A solar-powered microrobot, built 50 times a year, needs one circuit that also holds its modules in place. From the chip's middle, with x ahead and y to the left, it seats a chip 2.9 mm square on top of its lower deck; a 3 mm square infrared module hanging from an upper deck 1.44 mm higher, with its rear beam within 0.5 mm of the centre line and its left window starting 0.215 mm above the lower deck; a 3.45 mm solar cell above; and, under a leg pack 0.198 mm thick, a capacitor 3.2 mm across by 1.45 mm long and two of 0.5 × 1.0 mm at x −1.35 mm, y −0.1 and 1.2 mm. Thirteen lines join the decks and four reach the capacitors, all modules but the solar cell are placed while the circuit is flat, and their adhesive cures at 60 °C.

Modules placed flat but stacked in use call for a folded film. I take 12.5 µm polyimide with 9 µm of etched copper and a 20 µm coverlay on each face, 0.07 mm in all, laser-cut and folded twice. The product's parts list enters it as PET, the nearest film that it could name.

The large fold follows the 1.44 mm gap: its inner radius is 0.72 mm, ten times the thickness. I split it into two straps 0.85 mm wide, which leave 1.7 mm open for the rear beam. With tracks and gaps of 0.07 mm, a strap takes five lines on each face, so thirteen fit easily.

The capacitors sit on a flap under the leg pack. Folded plainly round 0.198 mm, the film would have an inner radius of 0.1 mm and its copper could crack. So the neck, 1.3 mm wide, is thinned to 0.03 mm and flares into a loop of 0.25 mm inner radius. The loop rises 0.11 mm above the deck and stays below the left window. Notches 0.2 mm wide free the neck's edges.

The model, in OpenSCAD:

```openscad
// Backbone: origin on the lower deck's underside, under the chip's middle.

$fn = 96;
eps = 0.01;

BOND = 0.025;  // between a module and the backbone: silver adhesive at its contacts, underfill round them
CHIP_T = 0.15;
IR_H = 1.2;
LOCK_T = 0.04;
// copper, the sheet's polyimide with its glue, and stack make a beam of 0.098
FOIL = 0.035;
LEG_FILM = 0.025;
LAYERS = 14;
LAYER_T = 0.0027;
STACK_T = round(LAYERS * LAYER_T * 1000) / 1000;
SHEET_T = LEG_FILM + STACK_T;
SPACER_T = 0.05;
FILM = 0.07;
DECK_W = 3.4;
LOWER_END = 1.6;
UPPER_END = 1.7;
STRAP_W = 0.85;  // the rear channel shines out between the two straps
FOLD_X = -1.45;  // the straps leave the decks at the chip's rear edge, and pass the board's edge with the bond's room
GAP = BOND + CHIP_T + LOCK_T + IR_H + BOND;  // between the decks; the straps bend at over 10 times their thickness
TOP = FILM + GAP + FILM;
FLAP_GAP = SPACER_T + SHEET_T + FOIL + SPACER_T;
NECK_W = 1.3;
NECK_T = 0.03;
NECK_R = 0.25;
NECK_FLARE = 33;
// it leaves deck and flap straight, from a notch that frees both its edges
NECK_ROOT = 1.55;
NECK_LEAD = 0.05;
RELIEF = 0.2;
LOOP_R = NECK_R + NECK_T / 2;
LOOP_RISE = LOOP_R - (FLAP_GAP + FILM) / 2;  // from the deck's mid-plane up to the loop's, and as much down from the flap's; it stays below the left window
LOOP_SLOPE = (LOOP_RISE - 2 * LOOP_R * (1 - cos(NECK_FLARE))) / sin(NECK_FLARE);  // the straight between flare and loop
// the flap is as large as the store capacitor, with a tongue for the buffers
TONGUE_X = -1.7;
TONGUE_Y = -0.7;
TONGUE_L = 2.5;
STORE = [3.2, 1.45, 0.95, 0.45, 0.2];  // EIA 3216-10; its place takes the largest, 3.4 x 1.8 x 1.0

// Points on an arc, both ends included.
function arc(centre, r, from, to) =
    let (n = ceil($fn * abs(to - from) / 360))
    [for (i = [0 : n])
        let (a = from + (to - from) * i / n)
        centre + r * [cos(a), sin(a)]];

module deck_sketch(end) {
    translate([FOLD_X, -DECK_W / 2])
        square([end - FOLD_X, DECK_W]);
}

// An outline, less the notch that the neck leaves it by.
module notched() {
    difference() {
        children();
        translate([-NECK_W / 2 - RELIEF, NECK_ROOT])
            square([NECK_W + 2 * RELIEF, DECK_W]);
    }
}

module flap_sketch() {
    notched() {
        square([STORE[1], STORE[0]], center = true);
        translate([TONGUE_X, TONGUE_Y])
            square([-TONGUE_X, TONGUE_L]);
    }
}

// One side of the neck, at a distance d to the left of its middle line.
function neck_side(d) =
    let (
        y = NECK_ROOT + NECK_LEAD,
        deck_z = FILM / 2,
        flap_z = -FLAP_GAP - FILM / 2,
        loop = [
            y + 2 * LOOP_R * sin(NECK_FLARE) + LOOP_SLOPE * cos(NECK_FLARE),
            (deck_z + flap_z) / 2
        ]
    )
    concat(
        [[NECK_ROOT - eps, deck_z + d]],
        arc([y, deck_z + LOOP_R], LOOP_R - d, -90, -90 + NECK_FLARE),
        arc(loop, LOOP_R + d, 90 + NECK_FLARE, -90 - NECK_FLARE),
        arc([y, flap_z - LOOP_R], LOOP_R - d, 90 - NECK_FLARE, 90),
        [[NECK_ROOT - eps, flap_z - d]]
    );

// The loop, seen along x, from the lower deck round to the flap.
module neck_sketch() {
    outer = neck_side(NECK_T / 2);
    inner = neck_side(-NECK_T / 2);
    polygon(concat(outer, [for (i = [len(inner) - 1 : -1 : 0]) inner[i]]));
}

// The fold, seen along y, from the upper deck round to the lower.
module strap_sketch() {
    r_out = TOP / 2;
    r_in = r_out - FILM;
    polygon(concat(
        [[eps, r_out]],
        arc([0, 0], r_out, 90, 270),
        [[eps, -r_out], [eps, -r_in]],
        arc([0, 0], r_in, 270, 90),
        [[eps, r_in]]
    ));
}

union() {
    // lower deck
    linear_extrude(FILM)
        notched() deck_sketch(LOWER_END);

    // upper deck
    translate([0, 0, TOP - FILM])
        linear_extrude(FILM)
            deck_sketch(UPPER_END);

    // flap
    translate([0, 0, -FLAP_GAP - FILM])
        linear_extrude(FILM)
            flap_sketch();

    // straps
    for (side = [-1, 1])
        translate([FOLD_X, side * (DECK_W - STRAP_W) / 2, TOP / 2])
            rotate([90, 0, 0])
                linear_extrude(STRAP_W, center = true)
                    strap_sketch();

    // neck
    rotate([90, 0, 90])
        linear_extrude(NECK_W, center = true)
            neck_sketch();
}
```
